The electrical room in a robot's cast base is closed from above by a 4 mm steel lid, and this part keeps dust and splashing water out of the joint. The milled seat measures 584 × 174 mm round an opening of about 535 × 125. From the centre of the opening, sixteen M6 screws stand at x = 0, ±93, ±186 and ±279 with y = ±74, and at x = ±279 with y = 0. The lid comes off for service, in halls at up to 40 °C where gear oil may drip. 1,000 are needed a year.

The joint is long and its lid is thin, so the seal must follow a sheet that bows between screws up to 93 mm apart. I use NBR, which stands oil, 3 mm thick. Screwed down to 2.5 mm it is squeezed by 17%, which leaves some squeeze where the lid lifts between screws.

The outline is 580 × 170 mm, 2 mm inside the seat's edge all round. The window of 536 × 126 leaves a strip 22 mm wide. The screws run along its middle through 6.6 mm holes, with 7.7 mm of rubber on either side of each, so that water can't reach the room past a screw.

A steel-rule die cuts outline, window and holes from sheet in one stroke. The corners are rounded, 10 mm outside and 8 inside, so that the narrow frame doesn't tear there when it is lifted off.

CAD program (FreeCAD, mm):

```python
"""Lid gasket."""

import math
import FreeCAD as App
import Part
from FreeCAD import Vector

CLEAR = {3: 3.4, 4: 4.5, 5: 5.5, 6: 6.6, 8: 9, 10: 11, 12: 13.5, 16: 17.5, 24: 28}
LID_L = 170
LID_W = 580
LID_SCREW_COUNT = 7
COVER_LAP = 22
LONG_GASKET_T = 3


def polar(r, angle):
    return Vector(r * math.cos(math.radians(angle)), r * math.sin(math.radians(angle)), 0)


def circle_of(d, angles, z=0, start=0):
    """Places on a pitch circle: at the angles given, or so many at even steps."""
    angles = [start + 360 * k / angles for k in range(angles)] if isinstance(angles, int) else angles
    return [polar(d / 2, a) + Vector(0, 0, z) for a in angles]


def rim_of(length, width, count):
    """Screws along the two long sides of a cover."""
    return [Vector((length - COVER_LAP) * (k / (count - 1) - 0.5), s * (width - COVER_LAP) / 2, 0) for s in (1, -1) for k in range(count)[::s]]


def centred(length, width, r, t):
    block = Part.makeBox(length, width, t, Vector(-length / 2, -width / 2, 0))
    corners = [e for e in block.Edges if e.BoundBox.ZLength > t / 2]
    return block.makeFillet(r, corners)


LID_SCREWS = rim_of(LID_W, LID_L, LID_SCREW_COUNT) + circle_of(LID_W - COVER_LAP, 2)


def gasket(length, width, screws):
    rim = centred(length, width, 10, LONG_GASKET_T)
    window = centred(length - 2 * COVER_LAP, width - 2 * COVER_LAP, 8, LONG_GASKET_T)
    holes = [Part.makeCylinder(CLEAR[6] / 2, LONG_GASKET_T, p) for p in screws]
    return rim.cut([window] + holes)


result = gasket(LID_W, LID_L, LID_SCREWS)
Part.show(result)
```
